- Keeps the front support ball of a small robot car under its deck.
- Datum: the deck's underside on the ball's vertical axis; depths run down, mm.
- Ball: 12 diameter, steel, centre 7.8 deep. It rolls in any direction on the floor, 13.8 deep.
- Above the ball lies a race: a disc 12.2 across and 3 thick against the deck, with two tabs 2 wide, 14 over their ends and 1.2 thick, at right angles to the line of the screws. Its underside is hollowed over the ball, whose top is 1.8 deep, and seats four 2 mm steel balls that bear on it.
- Two 2 mm tapping screws come down through the deck, 8.25 to each side, and reach 6.4 deep.
- The race takes the weight, about 3 N. The housing takes side pushes and must keep the ball in when the car is lifted.
- Dry floors with some dust; no lubricant.
- Tool without side slides.
- 3,000 a year.

Acetal slides well on steel without oil and holds a thread cut by a tapping screw, so one moulding can guide the ball and fasten itself.

The cup is 16 mm across, with 0.15 mm of play round the ball and walls about 1.85 mm thick. The ball goes in from above. Below its centre the cup closes to an opening of about 10.8 mm, too small for the 12 mm ball, which therefore stays in when the car is lifted. The lip ends 3.4 mm below the centre, so 2.6 mm of ball shows. Since the inside only widens upward, the core draws straight out.

Two ears, 5.5 mm across and 7.7 mm high, carry pilot holes of 1.6 mm. These are 6.9 mm deep, 0.5 mm more than the screws reach. Notches in the top edge take the race's tabs with 0.1 mm at each end and 0.2 mm of depth to spare. The deck shuts the race in.

CAD program (FreeCAD, mm):

```python
"""Caster housing. Origin at the ball's centre, z up; the deck's underside is at z = CASTER_H, 7.8."""

import math
import FreeCAD as App
import Part
from FreeCAD import Vector

DECK_T = 1.6
TYRE_D = 42
AXLE_Z = TYRE_D / 2
LEAD_IN = 0.3
DRAFT, ROOT_R = 1, 0.5  # draft in degrees, half of it in the bore; radius of the ears' blends and the notches' corners
MOTOR_H = 10
BASE_TOP = AXLE_Z - MOTOR_H / 2
BASE_Z = BASE_TOP - DECK_T
CASTER_SCREW_X = 8.25
CASTER_D = 16
CASTER_LIP_Z = 3.2
BALL_D = 12
BALL_LIFT = 0.6
BALL_PLAY = 0.15
CASTER_EAR_D = 5.5
CASTER_EAR_H = 7.7
CASTER_PILOT = 1.6
CASTER_PILOT_L = 6.9
RACE_TAB_W = 2
RACE_TAB_SPAN = 14
RACE_TAB_T = 1.2
TAB_PLAY = 0.2
BALL_Z = BALL_D / 2 + BALL_LIFT
CASTER_H = BASE_Z - BALL_Z
LEAN = math.tan(math.radians(DRAFT))


def caster_lip(ball_d):
    """How far a housing reaches below its ball's centre."""
    return (BALL_Z - CASTER_LIP_Z) * ball_d / BALL_D


def turned_cup(below, radius, top_radius, height):
    """A solid of revolution: the points below, a sphere up to z = 0, then a cone up to the height."""
    points = [Vector(x, 0, z) for x, z in below]
    angle = math.asin(points[-1].z / radius) / 2
    middle = Vector(radius * math.cos(angle), 0, radius * math.sin(angle))
    equator = Vector(radius, 0, 0)
    edges = [Part.LineSegment(a, b).toShape() for a, b in zip(points, points[1:])]
    edges.append(Part.Arc(points[-1], middle, equator).toShape())
    upper = [equator, Vector(top_radius, 0, height), Vector(0, 0, height), points[0]]
    edges += [Part.LineSegment(a, b).toShape() for a, b in zip(upper, upper[1:])]
    return Part.Face(Part.Wire(edges)).revolve(Vector(0, 0, 0), Vector(0, 0, 1), 360)


def rounded_rectangle(width, length, radius, z):
    """A centred rectangular wire with round corners."""
    arcs = []
    for sx, sy, start in ((1, 1, 0), (-1, 1, 90), (-1, -1, 180), (1, -1, 270)):
        centre = Vector(sx * (width / 2 - radius), sy * (length / 2 - radius), z)
        angles = [math.radians(start + turn) for turn in (0, 45, 90)]
        arcs.append([centre + Vector(radius * math.cos(a), radius * math.sin(a), 0) for a in angles])
    edges = []
    for i, arc in enumerate(arcs):
        edges.append(Part.Arc(*arc).toShape())
        edges.append(Part.LineSegment(arc[2], arcs[(i + 1) % 4][0]).toShape())
    return Part.Wire(edges)


ball_d = BALL_D
height = CASTER_H

r, bore, lip = (ball_d + CASTER_D - BALL_D) / 2, ball_d / 2 + BALL_PLAY, caster_lip(ball_d)
top_r, top_bore = CASTER_D / 2 + CASTER_H * LEAN, BALL_D / 2 + BALL_PLAY + CASTER_H * LEAN / 2

housing = turned_cup([(0, -lip), (math.sqrt(r**2 - lip**2), -lip)], r, top_r, height)
ears = [
    Part.makeCone(
        CASTER_EAR_D / 2 - CASTER_EAR_H * LEAN,
        CASTER_EAR_D / 2,
        CASTER_EAR_H,
        Vector(s * CASTER_SCREW_X, 0, height - CASTER_EAR_H),
    )
    for s in (-1, 1)
]
housing = housing.multiFuse(ears).removeSplitter()

# the ears blend into the straight cup
blends = [e for e in housing.Edges if e.BoundBox.ZLength > CASTER_EAR_H / 2 and abs(e.CenterOfMass.y) > 1]
housing = housing.makeFillet(ROOT_R, blends)

mouth = math.sqrt(bore**2 - (lip - 0.5) ** 2)
housing = housing.cut(turned_cup([(0, -r), (mouth, -r), (mouth, 0.5 - lip)], bore, top_bore, height))

for s in (-1, 1):
    x = s * CASTER_SCREW_X
    housing = housing.cut(Part.makeCylinder(CASTER_PILOT / 2, CASTER_PILOT_L, Vector(x, 0, height - CASTER_PILOT_L)))
    housing = housing.cut(
        Part.makeCone(CASTER_PILOT / 2, CASTER_PILOT / 2 + LEAD_IN, LEAD_IN, Vector(x, 0, height - LEAD_IN))
    )

# notches for the race's tabs
notch_w, notch_span, notch_t = RACE_TAB_W + TAB_PLAY, RACE_TAB_SPAN + TAB_PLAY, RACE_TAB_T + TAB_PLAY
inset = notch_t * LEAN
notches = Part.makeLoft(
    [
        rounded_rectangle(notch_w, notch_span, ROOT_R, height),
        rounded_rectangle(notch_w - 2 * inset, notch_span - 2 * inset, ROOT_R - inset, height - notch_t),
    ],
    True,
    True,
)
housing = housing.cut(notches)

result = housing.removeSplitter()
Part.show(result)
```
